Three spring-loaded pins tell a load port that a wafer pod sits properly; together that makes 900 a year. A seated pod's underside lies 2 mm above the seat plane, which is our datum, and should press each pin down 6.5 mm. The sensor should switch 1 mm before that.

The pin slides in an 8 mm hole through an aluminium plate, from 0 to -15 mm. Below, a second plate from -34 to -42 mm has a 4.2 mm guide hole. The return spring stands on it. It is 8 mm outside and 7 inside, and should be 17 mm long with the pin up. The sensor's light beam crosses at -45.5 mm.

The pin must not come out upwards, nor crush the spring if it is pushed too far: 8 mm is the limit. Wafers are near, so no grease and as little wear dust as possible.

PEEK slides dry on aluminium and is stiff enough for a slim pin, so the whole piece is turned from it in one go, without a coating.

The head stands 8.5 mm above the datum, which gives the 6.5 mm of press. It is 7.9 mm thick, with 0.1 mm of play in its hole, and has a rounded top. Under the plate, an 11 mm collar keeps the pin captive, and its lower face at -17 mm sets the spring to 17 mm.

A 6 mm neck runs inside the spring. It ends 8 mm above the lower plate and is wider than the guide hole, so it forms the bottom stop before the spring is crushed. The 3.9 mm tail ends at -40 mm. It reaches the beam after 5.5 mm, 1 mm before the pod is down.

The model, in FreeCAD:

```python
"""Sensing pin."""

import FreeCAD as App
import Part
from FreeCAD import Vector

PIN_SENSOR_T = 7
DOCK_T = 15
SENSING_COLLAR_D = 11
SENSING_NECK = 6
SENSING_TAIL = 3.9
SENSING_D, SENSING_H = 8, 8.5
SENSING_TRAVEL, SENSING_COLLAR = 8, 2
SPACER_L = 19
CARRIAGE_T = 8
CARRIAGE_TOP = -DOCK_T - SPACER_L
CARRIAGE_UNDER = CARRIAGE_TOP - CARRIAGE_T
SENSING_TRIP = 5.5  # of the 6.5 that a seated pod presses a pin
SENSING_TAIL_Z = CARRIAGE_UNDER - PIN_SENSOR_T / 2 + SENSING_TRIP


def disc(d, z0, z1):
    return Part.makeCylinder(d / 2, z1 - z0, Vector(0, 0, z0))


pin = disc(SENSING_D - 0.1, -DOCK_T, SENSING_H)
top_edges = [e for e in pin.Edges if abs(e.CenterOfMass.z - SENSING_H) < 1e-4]
pin = pin.makeFillet(1, top_edges)
collar = disc(SENSING_COLLAR_D, -DOCK_T - SENSING_COLLAR, -DOCK_T)
neck = disc(SENSING_NECK, CARRIAGE_TOP + SENSING_TRAVEL, -DOCK_T)
tail = disc(SENSING_TAIL, SENSING_TAIL_Z, -DOCK_T)  # its tail breaks the sensor's beam

result = pin.fuse(collar).fuse(neck).fuse(tail).removeSplitter()
Part.show(result)
```
